In a robot finger's knuckle, a small gear wheel has to turn the finger through a common shaft. Distances are along the shaft from the wheel's middle plane.

- Wheel: hardened steel, to ±2.2 mm. It slides on and must not turn on the shaft.
- Bronze journals: from 2.2 to 5.4 mm on each side, 6.46 mm outside. They turn with the shaft.
- Finger cheeks: aluminium, from 5.45 to 8.8 mm on each side. They must grip the shaft.
- The hole shape in all of these will follow your shaft, which may be up to 6 mm across.
- The shaft goes in from one side, through everything, as the last step.
- Wheel and finger must always meet at the same angle.
- An M2.5 screw, 4.5 mm long, closes each end.
- Torque: 6.1 N m from the wheel, shared by both cheeks.
- Needed: 12,000 a year.

One profile from end to end lets the shaft pass through cheeks, journals and wheel in a single push. It is an involute spline, module 0.3 with 16 teeth and 5.4 mm over the tips. A flat 2.2 mm from the centre takes away one tooth and most of the working height of the two beside it, so the parts go together at one angle only.

Each cheek takes 3.05 N m. At the 2.4 mm pitch radius that is 1,270 N, spread over the 13 whole teeth at roughly 65 MPa, which cast aluminium bears. A plain press fit of this size would rely on friction alone.

The M2.5 threads run in from both ends and leave a tube of 2.03 mm outer and 1.25 mm inner radius. Its torsional stress is 3,050 × 2.03 / 22.6 = 270 MPa, so the bar is quenched and tempered 42CrMo4. It is turned, drilled through, tapped and hobbed over its full 17.6 mm, and then the flat is milled. Both ends are chamfered 0.4 mm to start the press.

The model, in CadQuery:

```python
"""Axle."""

import math
import cadquery as cq

PRESSURE = 20.0
SPLINE_MODULE = 0.3
SPLINE_TEETH = 16
SPLINE_FLAT = 2.2
SPLINE_ROOT_R, SPLINE_TIP_R, SPLINE_BORE_R = (SPLINE_MODULE * (SPLINE_TEETH / 2 + share) for share in (-1.25, 1, -0.5))
AXLE_HALF = 8.8
AXLE_EDGE = 0.4
PIVOT_THREAD = 2.5
THREAD_RELIEF = (2.8, 1.0)
PITCH = 0.45
THREAD_DEPTH = 5.4


def polar(radius, angle):
    return radius * math.cos(math.radians(angle)), radius * math.sin(math.radians(angle))


def tan(angle):
    return math.tan(math.radians(angle))


def turned(profile):
    """A solid of revolution about Z from corners (radius, z)."""
    return cq.Workplane("XZ").polyline(profile).close().revolve(360, (0, 0, 0), (0, 1, 0))


def spline_outline(root, tip):
    """Involute teeth between two radii."""
    pressure = math.radians(PRESSURE)
    base = SPLINE_MODULE * SPLINE_TEETH / 2 * math.cos(pressure)

    def involute(angle):
        return math.tan(angle) - angle

    def half_angle(r):
        return math.degrees(math.pi / 2 / SPLINE_TEETH + involute(pressure) - involute(math.acos(min(base / r, 1))))

    radii = (SPLINE_BORE_R, (SPLINE_BORE_R + tip) / 2, tip)
    step = 360 / SPLINE_TEETH
    foot = half_angle(SPLINE_BORE_R)
    outline = cq.Workplane("XY").moveTo(*polar(root, -foot))
    for k in range(SPLINE_TEETH):
        middle = k * step
        rising, falling = ([polar(r, middle + side * half_angle(r)) for r in radii] for side in (-1, 1))
        outline = (
            outline.lineTo(*rising[0])
            .threePointArc(rising[1], rising[2])
            .threePointArc(polar(tip, middle), falling[2])
            .threePointArc(falling[1], falling[0])
            .lineTo(*polar(root, middle + foot))
            .threePointArc(polar(root, middle + step / 2), polar(root, middle + step - foot))
        )
    return outline.close()


r, half, edge = SPLINE_TIP_R, AXLE_HALF, AXLE_EDGE

# Turned blank with chamfered ends
blank = turned([
    (0, -half), (r - edge, -half), (r + 0.1, edge + 0.1 - half),
    (r + 0.1, half - edge - 0.1), (r - edge, half), (0, half),
])

# Splined bar with the flat toward +X
spline = spline_outline(SPLINE_ROOT_R, r).extrude(half, both=True)
flat = cq.Workplane("YZ", origin=(SPLINE_FLAT, 0, 0)).rect(4 * r, 2 * half + 2).extrude(r)

# Through bore, threaded from both ends, with room for the plain part of a pivot screw
relief_r, relief_depth = THREAD_RELIEF[0] / 2, THREAD_RELIEF[1]
thread_r, drill_r = PIVOT_THREAD / 2, (PIVOT_THREAD - PITCH) / 2
upper = [
    (0, half + 0.5),
    (relief_r, half + 0.5),
    (relief_r, half - relief_depth),
    (thread_r, half - relief_depth - (relief_r - thread_r) * tan(31)),
    (thread_r, half - THREAD_DEPTH),
    (drill_r, half - THREAD_DEPTH),
]
bore = turned(upper + [(x, -z) for x, z in reversed(upper)])

result = blank.intersect(spline.cut(flat)).cut(bore)
```
